Owners lift this cover off a robot vacuum by hand to empty its dust tray, and press it back on; 200,000 are needed a year. Taking x and y from the robot's centre and heights from the seat on which the cover lies, it lies inside a round rim of radius 102.2, whose top is level with the seat, and behind a straight panel edge, y = −54.85, and rests on a ring of radius 99.1 to 100.3. On each side, at y = −2, a finger notch 10 mm wide reaches 5 mm in under the cover's edge. Slots 3.5 x 10.4 mm have outer walls facing inward at (±95.25, 17) and (0, 95.25), with catch edges 17 mm below the seat; the tray's opening is 101 mm wide from y −24.5 to 86.5, with corners of 13.5 mm in front and 38.5 behind, and a seal pushes the tray up against the cover with 2.5 N at y = 60.

The cover must stay down against 2.5 N, yet come off without a latch. A 2 mm ABS plate of radius 101.5 leaves a gap of 0.7 all round.

Three moulded hooks, 10 wide and 1.5 thick, reach down into the slots. Their barbs stand out 1.5 and bend the hook about 1.25 on the way in. Over a length of 17 mm that is 1.5 x 1.5 x 1.25/17² = 1% strain, which ABS takes repeatedly.

The barbs' upper faces slope, so a pull bends the hooks free. Shut, each stays bent by 0.2 and holds about 2 N. The rear hook takes 43/78 of the seal's push, 1.4 N. Each barb needs a short slide in the mould.

A lip 3 deep and 1.2 thick drops inside the tray with 0.25 clearance, to keep dust off the joint.

CAD program (CadQuery, mm):

```python
"""Lid. Heights count from the floor under the robot: the seat on which the lid lies is at Z_LID, 66."""

from math import radians, sqrt, tan
import cadquery as cq

WALL = 2
THIN = 1.5
RIB = 1.2
DRAFT = 0.6
BLEND = 0.5
PLAY = 0.1
Z_TOP = 68
Z_LID = Z_TOP - WALL
Z_DECK = Z_LID - THIN
Z_CEILING = Z_DECK - WALL
R_LID = 101.5
SEAM_Y, SEAM_GAP, LID_EDGE = -54.5, 0.7, 0.8
HOOK_OUT, HOOK_Y, HOOK_W, HOOK_T, HOOK_PLAY, Z_CATCH = 95, 17, 10, 1.5, 0.25, 49    # lid catches
BARB, BARB_ANGLE, HOOK_PRELOAD = 1.5, 55, 0.2
HOOKS = {"right hook": ((HOOK_OUT, HOOK_Y), 0), "rear hook": ((0, HOOK_OUT), 90), "left hook": ((-HOOK_OUT, HOOK_Y), 180)}
TRAY_W = 104
TRAY_Y = (-26, 88)
TRAY_R = (15, 40)


def lean(height, draft=DRAFT):
    return abs(height) * tan(radians(draft))


def top_plate():
    """The round top behind the seam."""
    y = SEAM_Y + SEAM_GAP / 2
    x = sqrt(R_LID**2 - y**2)
    return (
        cq.Workplane("XY", origin=(0, 0, Z_LID))
        .moveTo(-x, y)
        .lineTo(x, y)
        .threePointArc((0, R_LID), (-x, y))
        .close()
        .extrude(WALL)
        .edges("|Z")
        .edges("<Y")
        .fillet(1.2)
    )


def tray_outline(grow=0):
    front, back = TRAY_Y
    return (
        cq.Sketch()
        .push([(0, (front + back) / 2)])
        .rect(TRAY_W + 2 * grow, back - front + 2 * grow)
        .reset()
        .vertices("<Y")
        .fillet(TRAY_R[0] + grow)
        .reset()
        .vertices(">Y")
        .fillet(TRAY_R[1] + grow)
        .reset()
    )


def make_hook():
    slope = tan(radians(90 - BARB_ANGLE))
    tip, ramp = Z_CATCH - 4.5, Z_CATCH + (HOOK_PLAY + lean(Z_CEILING - Z_CATCH) + HOOK_PRELOAD) * slope
    crest = ramp - BARB * slope
    root = [(-HOOK_T, Z_LID), (-HOOK_T - 0.8, Z_LID), (-HOOK_T - 0.8, Z_LID + 1), (0.8, Z_LID + 1), (0.8, Z_LID), (0, Z_LID)]
    profile = (
        cq.Workplane("XZ", origin=(0, HOOK_W, 0))
        .polyline([*root, (0, ramp), (BARB, crest), (BARB, crest - 0.6), (-0.3, tip), (0.3 - HOOK_T, tip)])
        .close()
        .extrude(2 * HOOK_W)
        .edges("|Y")
        .edges(cq.selectors.BoxSelector((-HOOK_T - 0.1, -1, Z_LID - 0.1), (0.1, 1, Z_LID + 0.1)))
        .fillet(BLEND)
    )
    sides = (
        cq.Workplane("XY", origin=(0, 0, Z_LID))
        .polyline([(-2.5, -HOOK_W / 2), (2, PLAY - HOOK_W / 2), (2, HOOK_W / 2 - PLAY), (-2.5, HOOK_W / 2)])
        .close()
        .extrude(tip - Z_LID, taper=DRAFT)
    )
    return profile.intersect(sides)


def make_lid():
    lid = top_plate().faces(">Z").edges().fillet(LID_EDGE)
    # Lip that laps into the tray
    seat = cq.Workplane("XY", origin=(0, 0, Z_LID))
    lip = seat.placeSketch(tray_outline(-THIN - 0.25)).extrude(-3, taper=2, combine=False)
    inside = seat.placeSketch(tray_outline(-THIN - 0.25 - RIB)).extrude(-3, combine=False)
    lid = lid.union(lip.cut(inside))
    # Three hooks, drawn free: shut, each is bent 0.2 and holds 2 N, and it lets go at 11 N. The rear one takes 1.4 N of the seal's push
    hook = make_hook()
    for at, way in HOOKS.values():
        lid = lid.union(hook.rotate((0, 0, 0), (0, 0, 1), way).translate((*at, 0)))
    return lid


result = make_lid()
```
